A rear-looking radar has to be carried on the crossbar between a drone's hind legs. We need its carrier, 300 a year.

Datum: the crossbar's axis at mid-length, y along the bar and z up. The bar is 14 mm thick and lies behind the carrier. Two clamp blocks grip it from the far side, each with two M4 threads, at y = ±48 and z = ±12; their screws come from the radar's side and pull the carrier against the bar. The radar weighs 110 g. Its flat back is 76 mm wide and 66 mm high, centred at z = 14, with four M3 threads, 7 mm deep, at ±26 mm both ways from its centre. It must look square to the carrier and not shake in the rotors' wash. Spray and rinsing water reach everything here.

Everything meets in one plane: the bar behind, the radar in front. A flat plate with no bend is enough, so I cut it by laser from 2 mm 5052-H32 sheet, which resists the wet, and drill nothing afterwards.

It is 116 mm wide and 68 mm high, from 20 mm below the bar's axis to 48 mm above. That backs the whole radar and leaves 10 mm from the clamp holes to the side edges and 8 mm from the radar holes to top and bottom. The clamp holes are 4.5 mm and stand outside the radar's 76 mm width, so their screws can be reached with the radar in place. The radar's holes are 3.4 mm.

Even at 5 g the radar pulls with only about 5 N, so thickness is a matter of stiffness. The corners have a 6 mm radius, for the hands that rinse it.

CAD program (build123d, mm):

```python
"""Radar plate, flat. Its radar side is at x = 0, 9 mm from the bar's axis, and z = 0 lies 32 mm below that axis."""

from build123d import *

RADAR_UP = 14
RADAR_SCREWS = [(a, b) for a in (-26, 26) for b in (-26, 26)]
BRACKET_T = 2
BRACKET_W = 116
BRACKET_UP = 48
BRACKET_DOWN = 32
BAR_CLAMP_Y = 48
BAR_CLAMP_PITCH = 24
CLEAR = {3: 3.4, 4: 4.5, 5: 5.5, 6: 6.6, 8: 8.5}


def radar_bracket_holes():
    """(y, z, d) in the plate; the second list is for a flange, which this part lacks, and is not used."""
    web = [(y, BRACKET_DOWN + RADAR_UP + z, CLEAR[3]) for y, z in RADAR_SCREWS]
    web += [(s * BAR_CLAMP_Y, BRACKET_DOWN + z, CLEAR[4]) for s in (-1, 1) for z in (-BAR_CLAMP_PITCH / 2, BAR_CLAMP_PITCH / 2)]
    return web, [(TERRAIN_X + x, y, CLEAR[3]) for x, y in RADAR_SCREWS] + [(TERRAIN_X, 0, 30)]


TERRAIN_X, BRACKET_R, RADAR_PLATE_LOW = -41, 6, 12

with BuildPart() as part:
    with BuildSketch(Plane.YZ):
        with Locations((0, (BRACKET_DOWN + BRACKET_UP + RADAR_PLATE_LOW) / 2)):
            RectangleRounded(BRACKET_W, BRACKET_DOWN + BRACKET_UP - RADAR_PLATE_LOW, BRACKET_R)
        for y, z, d in radar_bracket_holes()[0]:
            with Locations((y, z)):
                Circle(d / 2, mode=Mode.SUBTRACT)
    extrude(amount=-BRACKET_T)

result = part.part
```
